Pushed by a turning rod, this pin clamps two nested plungers in a bore gage, and it also keys them and stops their travel. Distances run from the plungers' axis along the pin's: a groove floor at 1.2 mm, in a track 1.6 mm wide and 4.85 mm long that must allow 3.35 mm of travel; the thin plunger's surface at 1.94 mm; a matching slot out to 2.64 mm; a 3 mm hole out to 3.1 mm; a 3.2 mm guide bore from there to 5 mm; then the handle's end, with a 2.4 mm bore, and the rod's flat end at 19.8 mm when locked. Freed, the pin must lift 0.1 to 0.3 mm without leaving the groove or the head; it takes 460 N of thrust, 70 N sideways in the groove and blows from released plungers, and is fitted by hand down a neck ending at 12.5 mm, 3,000 times a year.

Thrust and blows on so small a pin call for tool steel O1, turned and hardened, with the collar and the nose's face ground.

The nose is 1.5 mm across, the track's length less the travel. From its face to the collar's top is 3.6 mm, so the pin can lift 0.2 mm, and about 0.53 mm of nose stays in the groove. The 3.17 mm collar slides in the guide bore and can't enter the handle's 2.4 mm bore, so the pin is captive.

The 2 mm tail is 15 mm long. It meets the rod and stands 7.3 mm out of the neck for the fingers. Under 70 N at the groove the pin rocks on its collar until the tail meets the handle's bore: about 204 N mm / 0.785 mm³ = 260 MPa at the tail's root, which has a 0.3 mm radius. The tail's end face is 1 mm across and the nose's 1.2 mm, so the rod's friction doesn't turn the pin.

The part in CadQuery (millimetres):

```python
"""Lock pin, nose down: z = 0 is the nose's face, 1.2 mm from the plungers' axis when locked."""

import cadquery as cq

PLAY = 0.03  # comes off the collar, so that it slides in the guide bore
COLLAR_TOP = 3.6  # +-0.02 from the face of the pin's nose
NOSE_D, NOSE_L, NOSE_LEAD, NOSE_ROOT_R = 1.5, 1.7, 0.15, 0.6
COLLAR_D, COLLAR_L = 3.2, 0.7  # a cone leads it into the neck
TAIL_D, TAIL_L, TAIL_ROOT_R = 2, 15, 0.3  # to fit the pin by; it flexes when the plungers snap open
TAIL_END_D = 1  # smaller than the nose's face, so that the rod doesn't turn the pin
PIN_L = COLLAR_TOP + TAIL_L


def rims(piece, z):
    """The circular edges at height z, smallest first."""
    circles = piece.edges("%CIRCLE")
    return circles.filter(lambda e: abs(e.Center().z - z) < 0.01).sort(lambda e: e.radius())


nose, collar, tail = NOSE_D / 2, (COLLAR_D - PLAY) / 2, TAIL_D / 2
pin = (
    cq.Workplane("XZ")
    .polyline([(0, 0), (nose, 0), (nose, NOSE_L), (collar, COLLAR_TOP - COLLAR_L), (collar, COLLAR_TOP),
               (tail, COLLAR_TOP), (tail, PIN_L), (0, PIN_L)])
    .close()
    .revolve(360, (0, 0, 0), (0, 1, 0))
)
pin = pin.faces("<Z").edges().chamfer(NOSE_LEAD)
pin = pin.faces(">Z").edges().chamfer(tail - TAIL_END_D / 2)
pin = rims(pin, NOSE_L).fillet(NOSE_ROOT_R)
pin = rims(pin, COLLAR_TOP)[0].fillet(TAIL_ROOT_R)

result = pin
```
